Lower half of a drone's slide-in battery case. x is from the centre line, y from the pack's front end, z from the bay floor; mm.

- Bay: 32.5 wide between low rails, with an end stop at y = 0.
- Upper half, in ABS: meets this one at z 13.5. Outside 32 x 71.8, corner radius 2.4. Its rim has a rebate 0.9 deep, 0.55 in from the outside. The joint is permanent.
- Two cells, stacked: each 29 wide, 58 long, 10.5 high, from y 11.8 to 69.8; 72 g together.
- Upright charging board: 29.4 wide, 0.8 thick, front face at y 4.6. Its USB-C port, 8.9 x 3.2, faces down at y 1.4 to 4.6.
- Power socket: x ±6, z 10.6 to 16.4, through the front.
- The body's tail opening, 18.8 to each side and from z 2.2 up, must be closed beside the case. The tail's face is at y 67.8 at the joint.
- Handled daily outdoors. 50,000 a year.

This is a tub in ABS, which moulds well at 1 mm and welds ultrasonically to an upper half of the same plastic. The joint height leaves it 13.5 mm deep, so the lower cell sits wholly inside and the upper one is started straight.

The rim carries a lip 0.8 mm high, set in 0.45 mm from the outside. The mating rebate is set in 0.55, so 0.1 mm a side melts as the halves are driven together. A 0.2 mm chamfer centres them first.

Two pairs of ribs leave a 1.1 mm slot for the 0.8 mm board, and a third pair, 0.3 mm ahead of the cells, keeps them from sliding forward. The floor has a 9.4 x 3.5 slot for the USB-C port, and the front wall a notch for the socket. Rounded lower edges and front corners help the pack find the bay. A 1.2 mm plate, 37.2 wide, closes the tail beside the case. The walls are drafted 0.6°, so the core pulls straight out.

The part in build123d (millimetres):

```python
"""Battery case bottom. Here the pack's front end is at y = -18.8 and the bay floor at z = 20."""

import math
from build123d import *

DRAFT = 1.0
FINE_DRAFT = 0.6
BORE_DRAFT = 0.55
REAR = (31, 30.5, 14, 30, 75, -112, 8)
SLOT_PLAY = 0.2
TAIL_PART = REAR[2] + REAR[6] + SLOT_PLAY
TAIL_Y, TAIL_LEAN = 51, 10
CELL_L = 58
CELL_Y = 22
CASE_HALF = 16
CASE_FRONT = -18.8
CASE_BACK = 53
CASE_LOW = 20
CASE_SPLIT = 33.5
CASE_WALL = 1.0
CASE_EDGE = 2
FLANGE_X = 18.6
WELD_STEP, WELD_SKIRT, WELD_SHEAR = 0.8, 0.55, 0.1  # the shear joint: its height, the top's wall outside it, and its interference a side
BMS_Y = -13.4
RIB_X = 12.8
SOCKET_HALF = 6
MODULE_T = 0.8


def tan(angle):
    return math.tan(math.radians(angle))


def both_sides(points):
    """A closed outline from its half at +x."""
    return [*points, *[(-x, y) for x, y in points[::-1] if x]]


def outline(points, radius=0, inset=0.0, z=0.0):
    """A polygon at height z, moved in by inset, with its corners rounded."""
    radii = list(radius) if isinstance(radius, (list, tuple)) else [radius] * len(points)
    spots = [Vector(x, y, z) for x, y in points]
    turn = math.copysign(1, sum(a.cross(b).Z for a, b in zip(spots, spots[1:] + spots[:1])))
    corners = []
    for k, spot in enumerate(spots):
        u, v = (spot - spots[k - 1]).normalized(), (spots[(k + 1) % len(spots)] - spot).normalized()
        inward = Vector(0, 0, turn).cross(u + v) / (1 + u.dot(v))
        spot, convex, half = spot + inward * inset, math.copysign(1, u.cross(v).Z * turn), math.acos(max(-1, min(1, u.dot(v)))) / 2
        r = max(radii[k] - convex * inset, 0.2) if radii[k] else 0
        corners.append((spot - u * r * math.tan(half), spot + inward.normalized() * convex * r * (1 / math.cos(half) - 1), spot + v * r * math.tan(half), r))
    edges = []
    for (a, b, c, r), following in zip(corners, corners[1:] + corners[:1]):
        edges += [*([Edge.make_three_point_arc(a, b, c)] if r else []), Edge.make_line(c, following[0])]
    return Wire(edges)


def prism(points, z0, z1, draft=DRAFT, radius=0, inset=0.0):
    """A drafted extrusion: true to size at z0, narrowing toward z1."""
    return Solid.make_loft([outline(points, radius, inset, z0), outline(points, radius, inset + abs(z1 - z0) * tan(draft), z1)], ruled=True)


def rectangle(x0, x1, y0, y1):
    return [(x0, y0), (x1, y0), (x1, y1), (x0, y1)]


def block(x0, x1, y0, y1, z0, z1, draft=0.0, radius=0, inset=0.0):
    return prism(rectangle(x0, x1, y0, y1), z0, z1, draft, radius, inset)


def capped(points, z0, z1, draft, radius, edge, inset=0.0):
    """A drafted extrusion whose far edge is chamfered."""
    lean, way = inset + abs(z1 - z0) * tan(draft), math.copysign(1, z1 - z0)
    return Solid.make_loft([outline(points, radius, inset, z0), outline(points, radius, lean, z1 - way * edge), outline(points, radius, lean + edge, z1)], ruled=True)


def along(points, y0, y1, draft=0.0, radius=0, inset=0.0):
    """An outline in (x, z), extruded along y."""
    return Plane.XZ * prism(points, -y0, -y1, draft, radius, inset)


def pairs(*shapes):
    """Each shape, and its mirror image on the right side."""
    return [side for shape in shapes for side in (shape, shape.mirror(Plane.YZ))]


def case_plan():
    return rectangle(-CASE_HALF, CASE_HALF, CASE_FRONT, CASE_BACK)


def case_body(to, wall=0.0):
    """Half of the battery's case, from its split up or down to the height to. Its round nose finds the bay."""
    z = to - math.copysign(wall, to - CASE_SPLIT)
    solid = prism(case_plan(), CASE_SPLIT, z, FINE_DRAFT, CASE_EDGE + 0.4, wall)
    return solid.fillet(CASE_EDGE - wall, [e for e in solid.edges() if abs(e.center().Z - z) < 0.01])


def socket_notch():
    return along(both_sides([(SOCKET_HALF + 0.1, CASE_SPLIT - 3), (SOCKET_HALF + 0.2, CASE_SPLIT), (SOCKET_HALF + 0.1, CASE_SPLIT + 3)]), CASE_FRONT - 1, CASE_FRONT + 1.5)


def weld_lip():
    """Its chamfer centres the top, and its flank melts into the rebate's as the ultrasonic horn drives the halves shut."""
    lip = capped(case_plan(), CASE_SPLIT, CASE_SPLIT + WELD_STEP, 0, CASE_EDGE + 0.4, 0.2, WELD_SKIRT - WELD_SHEAR)
    return lip - prism(case_plan(), CASE_SPLIT, CASE_SPLIT + WELD_STEP, 0, CASE_EDGE + 0.4, CASE_WALL)


def rib_places():
    """Two ribs hold each edge of the protection module, and the third stops the cells."""
    return BMS_Y - MODULE_T - 0.15 - CASE_WALL, BMS_Y + 0.15, CELL_Y - CELL_L / 2 - 0.3 - CASE_WALL


def case_ribs(start, to):
    return pairs(*[block(RIB_X, CASE_HALF, y, y + CASE_WALL, start, to, -BORE_DRAFT) & case_body(to, CASE_WALL / 2) for y in rib_places()])


# The tub that holds the cells
end = TAIL_Y - (CASE_SPLIT - TAIL_PART) * tan(TAIL_LEAN)
with BuildPart() as half:
    add([case_body(CASE_LOW), weld_lip(), block(-FLANGE_X, FLANGE_X, end - 1.3, end - 0.1, CASE_SPLIT, TAIL_PART + 0.3, BORE_DRAFT)])
    add([case_body(CASE_LOW, CASE_WALL), socket_notch()], mode=Mode.SUBTRACT)
    add(case_ribs(CASE_SPLIT, CASE_LOW))
    add(Pos(0, BMS_Y - MODULE_T - 1.6) * block(-4.7, 4.7, -1.75, 1.75, CASE_LOW - 1, CASE_LOW + 2.5, 0, 1.2), mode=Mode.SUBTRACT)  # the USB-C port faces down

result = half.part
```
